We need 30,000 covers a year to close a small servo's gear chamber and hold the upper ends of its shafts. Take the output axis at the seam as datum, x away from the motor. The case below is 35.8 × 19.5 mm and ends at x 9. Lips 0.5 thick and 0.6 high stand up from it along all four walls, 0.6 in from the outside, and end 4.7 short of the corners. The robot's frame lies on a face at height 4.6 and grips a 1.5 high pad from x −22.9 to −6.8, with 1.4 wide notches at −19.35, −17.35 and −15.35 in both long edges. A notch in the middle of the end at x 9, 2 wide and 1.6 deep from the face, is for the frame too. Pins of 1, 1.2 and 1.5 end at heights 5.65, 5.65 and 4.9, at (−19.89, 3.84), (−15.38, −1.58) and (−8.99, 2.16). Their gears top out at 4.75, 4.75 and 2.95, with wheels 9.15, 11.79 and 12.2 across; the first's wheel lies lower, from 0.9 to 2.2, and the second has a 3.6 well down to 4.25. A bush, 7 × 1.1 with a 7.6 × 0.3 flange, ends flush with the face. The output wheel's rim, radius 5.3 to 6.5, top at −0.6, must be stopped when pulled up. Four 1.6 screws at 32 × 15.5 have heads 2.5 across and 0.85 high.

The 11.79 wheel reaches 4.75, higher than a plain roof at 3.8, so the frame's pad is hollow and becomes part of the gear chamber. Walls are 1.1 and roofs 0.8, in moulded PA6-GF30. The hollow pad's walls are thinner, 0.8 at its ends and 0.6 behind the notches, and 0.35 is left over the holes of the two thinner pins. One core forms the bush's seat and all three pin holes.

The holes are 0.05 wider than the pins, with lead-ins, so that the cover drops over three pins at once. The second pin's boss reaches down into the wheel's well for more depth of hole. The third's boss is cut away where the second wheel passes.

A ring hangs from the roof to 0.2 above the output wheel's rim and takes a pull on the shaft. It is open for 96° toward the third gear, whose wheel passes there. The bush is pressed in from outside, 0.06 tight, its flange sunk flush. Screw heads lie in 0.9 deep corner recesses, clear of the frame.

The model, in FreeCAD:

```python
"""Top cover, the way up it is fitted. The origin is at the motor end of the servo's bottom face: the brief's datum lies at x 26.8, z 17.4."""

import FreeCAD as App
import Part
from FreeCAD import Vector
from math import acos, atan2, cos, degrees, dist, radians, sin, sqrt, tan

LENGTH, WIDTH, CORNER_R = 35.8, 19.5, 2.5
BOTTOM_H, MIDDLE_H, TOP_H, PAD_H = 5, 12.4, 4.6, 1.5
LOWER_SEAM = BOTTOM_H
UPPER_SEAM = LOWER_SEAM + MIDDLE_H
TOP_FACE = UPPER_SEAM + TOP_H
EDGE_R, SEAM_BREAK = 0.3, 0.1
DRAFT, CORE_DRAFT = 1, 0.5
WALL = 1.1
SKIN = 0.8
INSIDE_R, ROOT_R = 0.4, 0.25  # upright corners and floor edges
ROOF = TOP_FACE - SKIN
PAD_ROOF = ROOF + PAD_H
LIP_T, LIP_H, LIP_PLAY, LIP_END = 0.5, 0.6, 0.03, 4.7  # stepped lips of the case below, which enter the cover
LEAD_IN, SEAT_PLAY = 0.2, 0.1
TOP_PAD_X, TOP_PAD_R = (3.9, 20), (0.8, 4)
NOTCH_X, NOTCH_PITCH, NOTCH_COUNT, NOTCH_D = 9.45, 2, 3, 1.4
END_NOTCH_D, END_NOTCH_H = 2, 1.6
SCREW_PITCH_X, SCREW_PITCH_Y = 32, 15.5
RECESS_D, RECESS_OPEN, RECESS_H = 2.9, 2.6, 0.9
SCREW_HOLE = 1.8
HEAD_POST_R = 2.1
SCREW_SEAT = TOP_FACE - RECESS_H
SCREWS = [((LENGTH + i * SCREW_PITCH_X) / 2, j * SCREW_PITCH_Y / 2) for i in (-1, 1) for j in (-1, 1)]
STAGES = [(0.3, 8, 29, 0.14), (0.3, 9, 38, 0.12), (0.4, 8, 29, 0.12), (0.5, 8, 29, 0.1)]
SHIFTS = [0.25, 0.35, 0.25, 0.25]  # in modules; pinions are shifted outward, wheels inward
CENTRES = [module * (pinion + wheel) / 2 for module, pinion, wheel, _ in STAGES]
WHEEL_D = [module * (wheel + 2 - 2 * shift) for (module, _, wheel, _), shift in zip(STAGES, SHIFTS)]
FIRST_FACE = 1.3
SECOND_FACE = 1.35
THIRD_FACE = 3.1
WHEEL_GAP = 0.45
SWEEP_GAP = 0.3
TIP_GAP = 0.2
END_PLAY = 0.2
OUTPUT_X, MOTOR_X = 26.8, 7.3
MOTOR_Y = -1.7  # the motor stands aside, so that the first wheel runs beside the third
FIRST_BEARING, THIRD_BEARING = 94, 166.5  # the gear pins' directions from motor and output


def polar(radius, angle, centre=(0, 0)):
    return centre[0] + radius * cos(radians(angle)), centre[1] + radius * sin(radians(angle))


def bearing(start, end):
    return degrees(atan2(end[1] - start[1], end[0] - start[0]))


OUTPUT_AT, MOTOR_AT = (OUTPUT_X, 0), (MOTOR_X, MOTOR_Y)
FIRST_AT = polar(CENTRES[0], FIRST_BEARING, MOTOR_AT)
THIRD_AT = polar(CENTRES[3], THIRD_BEARING, OUTPUT_AT)
PIN_SPAN = dist(FIRST_AT, THIRD_AT)
PIN_ANGLE = degrees(acos((CENTRES[1] ** 2 + PIN_SPAN ** 2 - CENTRES[2] ** 2) / (2 * CENTRES[1] * PIN_SPAN)))
SECOND_AT = polar(CENTRES[1], bearing(FIRST_AT, THIRD_AT) - PIN_ANGLE, FIRST_AT)
MOTOR_FACE = 16
HIGH_DECK = MOTOR_FACE + SKIN
FIRST_Z = HIGH_DECK + 1.5
THIRD_WHEEL_Z = HIGH_DECK + WHEEL_GAP
THIRD_TOP = THIRD_WHEEL_Z + THIRD_FACE
SECOND_WHEEL_Z = THIRD_TOP + WHEEL_GAP
GEARS_TOP = SECOND_WHEEL_Z + SECOND_FACE
OUTPUT_TOP = THIRD_WHEEL_Z - WHEEL_GAP
SECOND_WEB_T = 0.85
FIRST_PIN_D, SECOND_PIN_D, PIN_L, PIN_Z, PIN_BOSS_D, FIRST_THRUST_D = 1, 1.2, 6.7, MOTOR_FACE + 0.35, 2.7, 1.9
MAIN_PIN_D, MAIN_PIN_L, MAIN_PIN_Z, MAIN_PIN_BOSS_D = 1.5, 14, 8.3, 3.3
PIN_PLAY = 0.05
PIN_BOSS_RELIEF = 0.3
BUSH_D = 7
BUSH_L = 1.1
BUSH_FLANGE_D = 7.6
BUSH_FLANGE_T = 0.3
BUSH_Z = TOP_FACE - BUSH_L
BUSH_GRIP = 0.06
THRUST_RADII, THRUST_ANGLE = (5.4, 6.3), 264


def plan_wire(corners, z, inset=0):
    """The closed outline at height z through square corners (x, y, radius), listed anticlockwise, moved in by inset."""
    points = [Vector(x, y, z) for x, y, _ in corners]
    arcs = []
    for i, (_, _, r) in enumerate(corners):
        before = (points[i] - points[i - 1]).normalize()
        after = (points[(i + 1) % len(points)] - points[i]).normalize()
        turn = before.cross(after).z  # 1 at an outer corner, -1 at an inner one
        r = r - turn * inset
        inward = after - before
        corner = points[i] + inward * (turn * inset)
        arcs.append((corner - before * r, corner + inward * (r * (1 - 1 / sqrt(2))), corner + after * r))
    edges = []
    for i, (first, middle, last) in enumerate(arcs):
        edges.append(Part.LineSegment(arcs[i - 1][2], first).toShape())
        edges.append(Part.Arc(first, middle, last).toShape())
    return Part.Wire(edges)


def drafted(corners, start, end, end_r=0):
    """The plan drawn from height start to height end, its walls leaning in, its far edges rounded by end_r."""
    inset = abs(end - start) * tan(radians(DRAFT))
    prism = Part.makeLoft([plan_wire(corners, start), plan_wire(corners, end, inset)], True, True)
    if end_r:
        prism = prism.makeFillet(end_r, at_height(prism.Edges, end))
    return prism


def drafted_disc(diameter, at, start, end, angle=DRAFT):
    """A round boss or pocket from height start to height end; a negative angle widens it."""
    height = abs(end - start)
    return Part.makeCone(diameter / 2, diameter / 2 - height * tan(radians(angle)), height,
                         Vector(at[0], at[1], start), Vector(0, 0, end - start))


def at_height(edges, z):
    return [e for e in edges if all(abs(v.Z - z) < 0.01 for v in e.Vertexes)]


def cylinder(diameter, at, z, height):
    return Part.makeCylinder(diameter / 2, height, Vector(at[0], at[1], z))


def outline():
    return [(0, -WIDTH / 2, CORNER_R), (LENGTH, -WIDTH / 2, CORNER_R),
            (LENGTH, WIDTH / 2, CORNER_R), (0, WIDTH / 2, CORNER_R)]


def room(post_r, inset=WALL, corner_r=INSIDE_R):
    """The plan inside the walls, less the four screw posts."""
    post_x = (LENGTH - SCREW_PITCH_X) / 2 + post_r
    post_y = SCREW_PITCH_Y / 2 - post_r
    wall_y = WIDTH / 2 - inset
    return [(post_x, -wall_y, corner_r), (LENGTH - post_x, -wall_y, corner_r),
            (LENGTH - post_x, -post_y, post_r), (LENGTH - inset, -post_y, corner_r),
            (LENGTH - inset, post_y, corner_r), (LENGTH - post_x, post_y, post_r),
            (LENGTH - post_x, wall_y, corner_r), (post_x, wall_y, corner_r),
            (post_x, post_y, post_r), (inset, post_y, corner_r),
            (inset, -post_y, corner_r), (post_x, -post_y, post_r)]


def lips(height, play=0, inward=0):
    """Four lips along the walls, between the screw posts."""
    outside, end = WALL - LIP_T - play, LIP_END - 5 * play
    thickness = LIP_T + play + inward
    bars = []
    for y in (-WIDTH / 2 + outside, WIDTH / 2 - outside - thickness):
        bars.append(Part.makeBox(LENGTH - 2 * end, thickness, height, Vector(end, y, UPPER_SEAM)))
    for x in (outside, LENGTH - outside - thickness):
        bars.append(Part.makeBox(thickness, WIDTH - 2 * end, height, Vector(x, -WIDTH / 2 + end, UPPER_SEAM)))
    return bars


def top_pad_plan(half_width, inset=0):
    left, right = TOP_PAD_X[0] + inset, TOP_PAD_X[1] - inset
    left_r, right_r = max(TOP_PAD_R[0] - inset, INSIDE_R), TOP_PAD_R[1] - inset
    return [(left, -half_width, left_r), (right, -half_width, right_r),
            (right, half_width, right_r), (left, half_width, left_r)]


def slot(length, width, height, base, angle=0):
    """A round-ended slot, centred on base and rising from it."""
    r, s = width / 2, (length - width) / 2
    wire = Part.Wire([
        Part.LineSegment(Vector(-s, -r, 0), Vector(s, -r, 0)).toShape(),
        Part.Arc(Vector(s, -r, 0), Vector(s + r, 0, 0), Vector(s, r, 0)).toShape(),
        Part.LineSegment(Vector(s, r, 0), Vector(-s, r, 0)).toShape(),
        Part.Arc(Vector(-s, r, 0), Vector(-s - r, 0, 0), Vector(-s, -r, 0)).toShape(),
    ])
    solid = Part.Face(wire).extrude(Vector(0, 0, height))
    solid.Placement = App.Placement(base, App.Rotation(Vector(0, 0, 1), angle))
    return solid


def notches(half_width):
    """Three half-round notches in each long edge of a pad."""
    return [slot(2.2 * NOTCH_D, NOTCH_D, PAD_H,
                 Vector(NOTCH_X + (i - (NOTCH_COUNT - 1) / 2) * NOTCH_PITCH, side * (half_width + NOTCH_D / 2), TOP_FACE), 90)
            for i in range(NOTCH_COUNT) for side in (-1, 1)]


def thrust_ring(start, end):
    """A drafted ring round the output, with a gap toward the third wheel."""
    inner_r, outer_r = THRUST_RADII
    ring = drafted_disc(2 * outer_r, OUTPUT_AT, start, end, CORE_DRAFT)
    ring = ring.cut(drafted_disc(2 * inner_r, OUTPUT_AT, start, end, -CORE_DRAFT))
    half_gap = (360 - THRUST_ANGLE) / 2
    apex = Vector(*OUTPUT_AT, start)
    gap = Part.Face(Part.makePolygon([
        apex,
        Vector(*polar(2 * outer_r, THIRD_BEARING - half_gap, OUTPUT_AT), start),
        Vector(*polar(2 * outer_r, THIRD_BEARING + half_gap, OUTPUT_AT), start),
        apex,
    ]))
    # The gap widens toward the ring's free end, so its sides are drafted too
    lean = abs(end - start) * tan(radians(CORE_DRAFT)) / sin(radians(half_gap))
    return ring.cut(gap.extrude(Vector(*polar(-lean, THIRD_BEARING), end - start)))


def mouth(diameter, at, z, size=LEAD_IN):
    """The lead-in of a hole that opens downward at height z."""
    return Part.makeCone(diameter / 2 + size, diameter / 2 - size, 2 * size, Vector(at[0], at[1], z))


def pin_boss(diameter, at, start, end):
    """A gear's thrust boss, with a chamfered edge."""
    boss = drafted_disc(diameter, at, start, end)
    return boss.makeChamfer(PIN_BOSS_RELIEF, at_height(boss.Edges, end))


pad_half = WIDTH / 2 - (TOP_H - 2 * EDGE_R) * tan(radians(DRAFT))
cover = drafted(outline(), UPPER_SEAM, TOP_FACE, end_r=EDGE_R)
top_pad = drafted(top_pad_plan(pad_half), TOP_FACE - 2 * EDGE_R, TOP_FACE + PAD_H, end_r=SEAM_BREAK)
cover = cover.fuse(top_pad).removeSplitter()
cover = cover.cut(notches(pad_half))

# Gear chamber, which rises into the pad and is relieved round the first wheel
cover = cover.cut(drafted(room(HEAD_POST_R), UPPER_SEAM, ROOF, end_r=ROOT_R))
cover = cover.cut(drafted(top_pad_plan(WIDTH / 2 - NOTCH_D / 2 - SKIN, SKIN), ROOF, PAD_ROOF, end_r=ROOT_R))
cover = cover.cut(drafted_disc(WHEEL_D[0] + 2 * SWEEP_GAP, FIRST_AT, UPPER_SEAM, FIRST_Z + FIRST_FACE + WHEEL_GAP))
cover = cover.cut(lips(LIP_H + SEAT_PLAY, LIP_PLAY, LEAD_IN)).removeSplitter()

# End notch and the wall behind it
notch_wall = drafted_disc(END_NOTCH_D + 2 * SKIN, (LENGTH - 0.1 * END_NOTCH_D, 0), ROOF, TOP_FACE - END_NOTCH_H - SKIN)
notch_wall = notch_wall.common(Part.makeBox(LENGTH - WALL + LEAD_IN, WIDTH, TOP_H, Vector(0, -WIDTH / 2, UPPER_SEAM)))
cover = cover.fuse(notch_wall).removeSplitter()
cover = cover.cut(slot(1.2 * END_NOTCH_D, END_NOTCH_D, END_NOTCH_H, Vector(LENGTH, 0, TOP_FACE - END_NOTCH_H)))

# Corner recesses and screw holes
for at in SCREWS:
    corner_x = 0 if at[0] < LENGTH / 2 else LENGTH
    corner_y = -WIDTH / 2 if at[1] < 0 else WIDTH / 2
    recess = Part.makeBox(2 * RECESS_OPEN, 2 * RECESS_OPEN, RECESS_H,
                          Vector(corner_x - RECESS_OPEN, corner_y - RECESS_OPEN, SCREW_SEAT))
    recess = recess.fuse(cylinder(RECESS_D, at, SCREW_SEAT, RECESS_H)).removeSplitter()
    cover = cover.cut(recess)
    cover = cover.cut(cylinder(SCREW_HOLE, at, UPPER_SEAM, TOP_H))

# Upper seats of the gear pins; the main pin's is relieved for the second wheel and tied to the pad's end wall
second_face, third_face = SECOND_WHEEL_Z + SECOND_WEB_T + END_PLAY, THIRD_TOP + END_PLAY
cover = cover.fuse(drafted_disc(FIRST_THRUST_D, FIRST_AT, PAD_ROOF, GEARS_TOP + END_PLAY)).removeSplitter()
cover = cover.fuse(pin_boss(PIN_BOSS_D, SECOND_AT, PAD_ROOF, second_face)).removeSplitter()
main_boss = drafted_disc(MAIN_PIN_BOSS_D, THIRD_AT, PAD_ROOF, third_face)
main_boss = main_boss.cut(drafted_disc(WHEEL_D[1] + 2 * TIP_GAP, SECOND_AT, PAD_ROOF, third_face, -DRAFT))
cover = cover.fuse(main_boss).removeSplitter()
tie_w = MAIN_PIN_D + SKIN
tie = Part.makeBox(TOP_PAD_X[1] - SKIN / 2 - THIRD_AT[0], tie_w, PAD_ROOF - ROOF,
                   Vector(THIRD_AT[0], THIRD_AT[1] - tie_w / 2, ROOF))
cover = cover.fuse(tie).removeSplitter()
for at, pin_d, face, end in ((FIRST_AT, FIRST_PIN_D, GEARS_TOP + END_PLAY, PIN_Z + PIN_L), (SECOND_AT, SECOND_PIN_D, second_face, PIN_Z + PIN_L),
                             (THIRD_AT, MAIN_PIN_D, third_face, MAIN_PIN_Z + MAIN_PIN_L)):
    cover = cover.cut(cylinder(pin_d + PIN_PLAY, at, face, end - face + SEAT_PLAY))
    cover = cover.cut(mouth(pin_d, at, face, LEAD_IN / 2))

# Thrust ring for the output wheel, open toward the third wheel
cover = cover.fuse(thrust_ring(ROOF, OUTPUT_TOP + END_PLAY)).removeSplitter()

# Seat of the output bush, whose flange lies flush with the face
cover = cover.fuse(drafted_disc(BUSH_D + 2 * WALL, OUTPUT_AT, ROOF, BUSH_Z)).removeSplitter()
cover = cover.cut(cylinder(BUSH_D - BUSH_GRIP, OUTPUT_AT, BUSH_Z, BUSH_L))
cover = cover.cut(cylinder(BUSH_FLANGE_D + SEAT_PLAY, OUTPUT_AT, TOP_FACE - BUSH_FLANGE_T, BUSH_FLANGE_T))

result = cover.removeSplitter()
Part.show(result)
```
